- Front housing of a cargo robot's screen head, which leans back 18.5 degrees.
- Datum: centre of the glass face; x across, y up; depth behind it, mm.
- Touch display: glass 332 × 230 × 2, corner radius 22; panel behind it 320 × 186 × 6.
- Metal carrier at depth 13: screws of 2.9 mm come through it at (±120,±102).
- Back shell: bowed, depth 19 to 23 at the sides; in the middle about 28 at the lower edge, growing to 58 at the top.
- Face camera, 8 mm barrel, (−65,102); light sensor (−43,102).
- Ceiling camera: 12 mm barrel, top middle, depth 30, looking nearly straight up.
- Microphones, depth 12: both sides at y 48; underside at x ±62 and ±125.
- Stuck on, depth 12: key 18 × 7 at +x, y 22, with a 1.5 mm lead through the wall behind it; flap 76 × 9 × 1 at −x, y −15.
- People press the screen with 150 N.
- 1,000 a year.

The glass sets the front: a 2 mm deep recess with a 1.8 mm lip protects its edge. Behind it a 2.5 mm ledge carries the glass, 5 mm wide at the sides and 21 mm at top and bottom. The upper strip has room for the face camera and the light sensor.

So many features in one housing call for injection moulding. PC-ABS at 2.5 mm is tough and takes paint. Four bosses reach back to the carrier and take the screws, so a push on the screen goes into metal, about 38 N a boss when it is centred.

The top wall flares by 14 degrees. With the head leaning 18.5, it lies within 5 degrees of level, so the ceiling camera looks up squarely. The rear edge follows the bowed back, which makes the top deep enough for that camera.

The mould opens along the screen's axis, with a slide for the 1 mm recess in each side. The 2 mm microphone holes, the 3 mm hole for the key's lead and the ceiling camera's hole are drilled.

The part in CadQuery (millimetres):

```python
"""Head frame."""

import math
import cadquery as cq

SIDES = (1, -1)  # the robot's left (+x), then its right
WALL = 2.5  # mouldings
PILOT = {2.2: 1.7, 2.9: 2.3}  # for tapping screws
HEAD = (336, 234)
HEAD_R = 24
HEAD_FLARE = 14
HEAD_BACK = [(-135, 19, 20), (-60, 22, 45), (25, 23, 55), (150, 23, 58)]  # y, depth at the sides, depth in the middle
GLASS_T = 2
GLASS_LIP = 1.8
PANEL_LCD = (320, 186, 6)
CARRIER_Z = -13
HEAD_SCREWS = [(s * 120, t * 102) for t in SIDES for s in SIDES]
FACE_CAMERA, LIGHT_SENSOR = (-65, 102), (-43, 102)  # the light sensor has only its window
FISHEYE_DEEP = 30
FISHEYE_HOLE = 12.2
MIC_HOLES, MIC_SIDE_Y, MIC_DEEP, MIC_D = (-125, -62, 62, 125), 48, 12, 2
SIDE_KEY, SIDE_KEY_Y, FLAP, FLAP_Y = (18, 7), 22, (76, 9), -15
BACK = (0, 1, 0)


def tan(degrees):
    return math.tan(math.radians(degrees))


def head_outline(deep, less=0):
    """The head's outline at a depth: the top wall flares so that it lies nearly level."""
    w, h, r = HEAD[0] / 2 - less + deep * tan(1), HEAD[1] / 2 - less, HEAD_R - less
    bottom, top = -h - deep * tan(1), h + deep * tan(HEAD_FLARE)
    return (
        cq.Workplane("XY", origin=(0, 0, -deep))
        .moveTo(-w + r, bottom)
        .lineTo(w - r, bottom)
        .tangentArcPoint((r, r))
        .lineTo(w, top - r)
        .tangentArcPoint((-r, r))
        .lineTo(-w + r, top)
        .tangentArcPoint((-r, -r))
        .lineTo(-w, bottom + r)
        .tangentArcPoint((r, -r))
        .close()
    )


def head_body(less, start, end):
    """Straight flanks between the outlines at two depths."""
    return cq.Workplane(obj=cq.Solid.makeLoft([head_outline(deep, less).val() for deep in (start, end)], True))


def head_dome():
    """All that lies in front of the head's bowed back."""
    w, sections = 1.1 * HEAD[0] / 2, []
    for y, side, middle in HEAD_BACK:
        edge = -middle + (middle - side) * 1.1 ** 2
        section = (
            cq.Workplane("XZ", origin=(0, y, 0))
            .moveTo(-w, edge)
            .spline([(0, -middle), (w, edge)], includeCurrent=True)
            .lineTo(w, 20)
            .lineTo(-w, 20)
            .close()
        )
        sections.append(section.val())
    return cq.Workplane(obj=cq.Solid.makeLoft(sections))


def head_side(side, y):
    """A place on a side wall of the head, x up the screen."""
    return cq.Plane((side * (HEAD[0] / 2 + MIC_DEEP * tan(1)), y, -MIC_DEEP), BACK, (side, 0, tan(1)))


FISHEYE_PLACE = cq.Plane((0, HEAD[1] / 2 + FISHEYE_DEEP * tan(HEAD_FLARE), -FISHEYE_DEEP), (1, 0, 0), (0, 1, tan(HEAD_FLARE)))
MIC_PLACES = [head_side(s, MIC_SIDE_Y) for s in SIDES] + [
    cq.Plane((x, -HEAD[1] / 2 - MIC_DEEP * tan(1), -MIC_DEEP), (1, 0, 0), (0, -1, tan(1))) for x in MIC_HOLES
]
HEAD_HOLES = [(FISHEYE_PLACE, FISHEYE_HOLE), (head_side(1, SIDE_KEY_Y), 3), *((place, MIC_D) for place in MIC_PLACES)]
HEAD_RECESSES = [(1, SIDE_KEY_Y, SIDE_KEY), (-1, FLAP_Y, FLAP)]
RECESS = 1

ledge = GLASS_T + WALL

# shell of the head, open at the back
frame = head_body(0, 0, 75).intersect(head_dome()).cut(head_body(WALL, ledge, 80))

# seat of the glass and opening for the panel
frame = frame.cut(head_outline(0, GLASS_LIP).extrude(-GLASS_T))
opening = (
    cq.Workplane("XY")
    .box(PANEL_LCD[0] + 2.4, PANEL_LCD[1] + 2.4, 2 * (ledge + 1))
    .edges("|Z")
    .fillet(1)
)
frame = frame.cut(opening)

# screw bosses and their pilot holes
boss_h = -CARRIER_Z - ledge + 0.5
boss = cq.Solid.makeCone(6.4 / 2, 6.4 / 2 + boss_h * tan(1), boss_h)
frame = frame.union(
    cq.Workplane("XY", origin=(0, 0, CARRIER_Z)).pushPoints(HEAD_SCREWS).eachpoint(boss, True)
)
pilot_r, pilot_h = (PILOT[2.9] + 0.05) / 2, 1 - CARRIER_Z - ledge
pilot = cq.Solid.makeCone(pilot_r, pilot_r - pilot_h * tan(0.5), pilot_h)
frame = frame.cut(
    cq.Workplane("XY", origin=(0, 0, CARRIER_Z - 1)).pushPoints(HEAD_SCREWS).eachpoint(pilot, True)
)

# windows of the camera and the light sensor
for at, d in ((FACE_CAMERA, 9), (LIGHT_SENSOR, 4)):
    frame = frame.cut(cq.Workplane("XY", origin=(*at, -ledge - 1)).circle(d / 2).extrude(5))

# recesses in the side walls
for s, y, (w, h) in HEAD_RECESSES:
    slot = cq.Sketch().rect(w + 0.6, h + 0.6).vertices().fillet((h + 0.6) / 2 - 0.25)
    frame = frame.cut(
        cq.Workplane(head_side(s, y)).workplane(offset=-RECESS).placeSketch(slot).extrude(RECESS + 1)
    )

# fisheye, side key and microphones
for place, d in HEAD_HOLES:
    frame = frame.cut(cq.Workplane(place).workplane(offset=0.5).circle(d / 2).extrude(-4.5))

result = frame
```
